This part joins the swivel and the tilt of a machine vise. Datum: swivel axis, underside z = 0, x toward the handle.

- Below: a flat base with a dial edge at radius 83, a 24.95 mm pivot up to z = 16.5, and two M10 T-bolts at x = ±64 with tips at z = 28, washers 24 × 2 and nuts 8.4 high. They pull 17.5 kN each. From radius 17 to 47 the base is sunk 3 mm, and two 6.6 mm holes at radius 35 drain it.
- Above: a body on two rails, radius 102 outside and 88 inside, y = ±39 to ±49, rocking about a y-axis at z = 115. Its belly has radius 96.
- Clamp plates, 32 mm wide, press the rails at x = 0. M10 × 25 bolts at y = ±61 (17.5 kN), 9 mm grip; heels at z = 27, y = 74 to 80; 4 mm locating pins at y = ±72.
- A 12 × 45 stop pin at x = 43, tip at z = 49, in a hollow of the belly whose ends meet it at tilts of -2 and 92 degrees.
- Tilt ticks on the rail at y = -49 are read 32 degrees from the bottom, toward +x.

Coolant must drain. 1,500 a year.

I make it a grey iron sand casting: a disc with two cheeks that draw upward, 16.5 mm thick at the floor and about 41 mm high in all.

Both seats are milled to radius 102 about one axis, since the rails rock as a pair. Walls beside them at y = ±49.05 guide the rails with 0.1 mm of total side play. The clamp pads are milled at z = 27, level with the rails' inner faces, so a clamp plate stands flat across both. The bolts get 16 mm of thread in iron.

Spot faces at z = 15 seat the washers. With 2 mm of washer and 8.4 of nut, the T-bolts still show 2.6 mm of thread.

The stop pin stands on the floor of a blind hole at z = 4. A boss up to z = 22 gives it 18 mm of grip. The tilt index is cut on a 45 degree facet at the end of the guide wall. Two 6.6 mm holes drain the seats at their lowest points.

CAD program (CadQuery, mm):

```python
"""Turret."""

from math import radians, tan
import cadquery as cq

STOCK = 2.5
PLAY = 0.05
MOUTH = 0.8  # lead-in of the pivot's bore
CLEAR = 6.6
BOLT_CLEAR = 11
FLANGE_L = 232
FLANGE_R = 90
DIAL_R = 83
RING_R = 64
PIVOT_D = 25
DRAIN_Y = 35  # two holes drain the seats' lowest points through turret and base, and hold both on the mill
TICKS = {10: 7, 5: 5, 1: 3.5}  # length of every 10th, 5th and single degree
TICK_DEPTH = 0.2
RIM_H, FLOOR_H, CHEEK_R, CHEEK_SLANT, CHEEK_H = 15, 16.5, 80, 3, 44
CHEEK_IN, CHEEK_OUT, WALL_R, WALL_ANGLE = 34, 63, 89, 30
PAD_W, PAD_IN, SEAT_W = 42, 53, 16
INDEX_ANGLE, INDEX_L, FACET_SLANT, FACET_MARGIN = 32, 12, 45, 5.5  # the tilt scale's index line, on a milled facet at the wall's end
SPOT_D = 25
SPOT_Z = 15
STOP_X, STOP_D, STOP_L, STOP_Z = 43, 12, 45, 4  # the tilt stop pin stands on the floor of a blind hole
STOP_BOSS_D = 24
STOP_BOSS_H = 22
TILT_H = 115  # tilt axis above the turret's underside
RAIL_R = 102
RAIL_IN_R = 88
BODY_HALF = 49
CLAMP_Y = 61
DOWEL_Y = 72
DOWEL_D = 4
DOWEL_HOLE = 10
PAD_H = TILT_H - RAIL_IN_R
FACET = cq.Location((0, 0, TILT_H), (0, 1, 0), -INDEX_ANGLE) * cq.Location((0, 0.3 - BODY_HALF, -RAIL_R), (1, 0, 0), FACET_SLANT)


def outline(*points):
    """A closed outline; a third number rounds that corner."""
    sketch = cq.Sketch().polygon([p[:2] for p in (*points, points[0])])
    for x, y, *radius in points:
        if radius:
            sketch = sketch.reset().vertices(cq.NearestToPointSelector((x, y, 0))).fillet(radius[0])
    return sketch.reset()


def tick(length, width=2 * TICK_DEPTH, depth=TICK_DEPTH):
    """An engraved vee from the origin along +x, in a face that looks along +z."""
    vee = cq.Workplane("YZ", origin=(-1, 0, 0)).polyline([(-width, depth), (0, -depth), (width, depth)]).close()
    return vee.extrude(length + 1).val()


def turret_casting():
    seat_r, wall_in = RAIL_R - STOCK, BODY_HALF - STOCK
    wall = (
        cq.Workplane("YZ")
        .placeSketch(outline((-wall_in + 5, 0), (-wall_in + 5, TILT_H - RAIL_R), (-wall_in, TILT_H - RAIL_R + 5, 4), (-wall_in - 0.3, TILT_H - WALL_R), (-2 * DIAL_R, TILT_H - WALL_R), (-2 * DIAL_R, 0)))
        .revolve(2 * WALL_ANGLE, (0, TILT_H), (1, TILT_H))
        .rotate((0, 0, TILT_H), (0, 1, TILT_H), -WALL_ANGLE)
    )
    cone_y = -BODY_HALF - 2  # beyond the wall's ends the cheek falls away
    cradle = (  # the room over a seat, less the guide wall beside it
        cq.Workplane("XY", origin=(0, 0, TILT_H))
        .polyline([(0, 0), (seat_r, 0), (seat_r, cone_y), (seat_r + 5, cone_y - 12), (seat_r, cone_y - 12), (seat_r, -FLANGE_L / 2), (0, -FLANGE_L / 2)])
        .close()
        .revolve(360, (0, 0), (0, 1))
        .cut(wall)
    )

    half = [(DIAL_R, -CHEEK_IN), (DIAL_R, -CHEEK_OUT), (PAD_W / 2, -CHEEK_OUT, 5), (PAD_W / 2, -FLANGE_R)]
    cheek = (
        cq.Workplane(origin=(0, 0, RIM_H))
        .placeSketch(outline(*[(-x, *rest) for x, *rest in half], *half[::-1]))
        .extrude(CHEEK_H - RIM_H, taper=CHEEK_SLANT)
        .cut(cradle)
    )
    cheek = (
        cheek.edges()
        .filter(lambda e: e.BoundingBox().zmin > PAD_H - 1 and -CHEEK_R < e.positionAt(0.5).y < 3 - CHEEK_OUT and abs(e.positionAt(0.5).x) < WALL_R / 2 + 5)
        .fillet(2)
    )
    pad = (  # clamp pad
        cq.Workplane(origin=(0, -(PAD_IN + FLANGE_R - 1) / 2, RIM_H))
        .rect(PAD_W - 1, FLANGE_R - PAD_IN - 1)
        .extrude(PAD_H + STOCK - RIM_H, taper=2 * CHEEK_SLANT)
    )
    cheek = cheek.union(pad)

    boss = cq.Solid.makeCone(STOP_BOSS_D / 2, STOP_BOSS_D / 2 - 0.5, STOP_BOSS_H - FLOOR_H, cq.Vector(STOP_X, 0, FLOOR_H))
    turret = (
        cq.Workplane(origin=(0, 0, -STOCK))
        .circle(FLANGE_L / 2)
        .extrude(FLOOR_H + STOCK)
        .union(cheek)
        .union(cheek.mirror("XZ"))
        .union(boss)
    )
    turret = (
        turret.edges()
        .filter(lambda e: abs(e.positionAt(0.5).z - FLOOR_H) < 0.01 and e.Length() < 4 * DIAL_R)
        .fillet(3)
    )
    return turret.intersect(cq.Workplane(origin=(0, 0, -STOCK)).circle(DIAL_R + STOCK).extrude(2 * CHEEK_H, taper=CHEEK_SLANT))


turned = (
    cq.Workplane("XZ")
    .placeSketch(outline((PIVOT_D / 2, MOUTH), (PIVOT_D / 2 + MOUTH, 0), (DIAL_R - 0.5, 0), (DIAL_R, 0.5), (DIAL_R, RIM_H - 0.8), (DIAL_R - 0.8, RIM_H), (CHEEK_R, RIM_H, 0.8),
                         (CHEEK_R - (CHEEK_H - RIM_H) * tan(radians(CHEEK_SLANT)), CHEEK_H), (PIVOT_D / 2, CHEEK_H)))
    .revolve(360, (0, 0), (0, 1))
)
turret = turret_casting().intersect(turned)

for side in (-1, 1):  # both seats and their guide walls
    seat = cq.Workplane("XZ", origin=(0, side * (BODY_HALF + PLAY - SEAT_W / 2), TILT_H)).circle(RAIL_R).extrude(SEAT_W / 2, both=True)
    turret = turret.cut(seat)

# clamp pads
pads = cq.Workplane(origin=(0, 0, PAD_H))
turret = (
    turret.cut(pads.box(PAD_W, 2 * DIAL_R, CHEEK_H, centered=(True, True, False)))
    .copyWorkplane(pads)
    .pushPoints([(0, -CLAMP_Y), (0, CLAMP_Y)])
    .hole(10)
    .copyWorkplane(pads)
    .pushPoints([(0, -DOWEL_Y), (0, DOWEL_Y)])
    .hole(DOWEL_D, DOWEL_HOLE)
    .copyWorkplane(pads)
    .pushPoints([(0, -DRAIN_Y), (0, DRAIN_Y)])
    .hole(CLEAR)
)

turret = (
    turret.copyWorkplane(cq.Workplane(origin=(0, 0, STOP_Z + STOP_L)))
    .pushPoints([(STOP_X, 0)])
    .hole(STOP_D, STOP_L)
    .copyWorkplane(cq.Workplane(origin=(0, 0, SPOT_Z + RIM_H)))
    .pushPoints([(-RING_R, 0), (RING_R, 0)])
    .cboreHole(BOLT_CLEAR, SPOT_D, RIM_H)
)

dial = cq.Plane(origin=(0, -DIAL_R, 0), xDir=(0, 0, 1), normal=(0, -1, 0))
turret = turret.cut(tick(TICKS[10]).moved(dial.location))  # the dial's index

facet = (
    cq.Workplane(cq.Plane(FACET))
    .moveTo(-FACET_MARGIN, 0)
    .box(2 * INDEX_L, 3 * INDEX_L, 2 * INDEX_L, centered=(False, True, False))
)
turret = turret.cut(facet).cut(tick(INDEX_L).moved(FACET * cq.Location((0, 0, 0), (0, 0, 1), -90)))

result = turret
```
